Each arm of a toy robot turns on a fixed steel pin and must stay where a child puts it. This part lines the arm's hole.

1. The arm's inner wall is 0.25 mm painted sheet, with a 3.6 mm hole in a flat seat 5.6 mm across.
2. The pin is 2.6 mm, and swells to 2.7 when it is fitted. Its collar, 4.3 mm across, faces the arm's inside, 0.75 mm from the wall's outer face.
3. Outside, a coil spring 3.6 mm across, of 0.5 mm wire, pushes toward the arm with 9 N. Its end lies 0.6 mm off the wall.
4. The arm pulls with 1.5 N mm when level. Friction must hold it, without the spring or the collar rubbing on paint.
5. It must not come out of the wall.

Quantity: 32,000 a year.

Spring and collar both rub here, so the part needs a metal face on each side of the thin wall. Brass runs dry against steel, and is soft enough to roll over.

It is headed from wire: a flange 4.6 mm across and 0.6 mm thick, and a 3.5 mm shank. The flange stands 0.5 mm outside the spring all round, and fits the seat. The shank goes through the wall and is rolled over to a rim 4.3 mm across and 0.5 mm thick, which meets the collar. The tail starts about 1.2 mm long to give that volume.

The 2.8 mm bore leaves 0.1 mm of play on the swollen pin.

Friction is 9 N x 0.15 x (1.55 + 1.8 mm) = 4.5 N mm, three times the arm's pull. The pressure on the rim is 9 N / 8.4 mm² = 1.1 MPa, so wear is slight.

The model, in CadQuery:

```python
"""Eyelet."""

import cadquery as cq

TIN = 0.25
EYELET_D, EYELET_FLANGE_D, EYELET_FLANGE_T, EYELET_RIM_D, EYELET_RIM_T = 3.5, 4.6, 0.6, 4.3, 0.5
ROD_CAP_NOSE_D = 2.6
EYELET_BORE = ROD_CAP_NOSE_D + 0.2  # the nose is the pin; half of the play goes as it swells in fitting
folded = True

tail = EYELET_RIM_T * (1 if folded else (EYELET_RIM_D**2 - EYELET_BORE**2) / (EYELET_D**2 - EYELET_BORE**2))
eyelet = (
    cq.Workplane("XY", origin=(0, 0, -EYELET_FLANGE_T))
    .circle(EYELET_FLANGE_D / 2)
    .circle(EYELET_BORE / 2)
    .extrude(EYELET_FLANGE_T)
    .faces(">Z")
    .workplane()
    .circle(EYELET_D / 2)
    .circle(EYELET_BORE / 2)
    .extrude(TIN)
    .faces(">Z")
    .workplane()
    .circle((EYELET_RIM_D if folded else EYELET_D) / 2)
    .circle(EYELET_BORE / 2)
    .extrude(tail)
)

result = eyelet
```
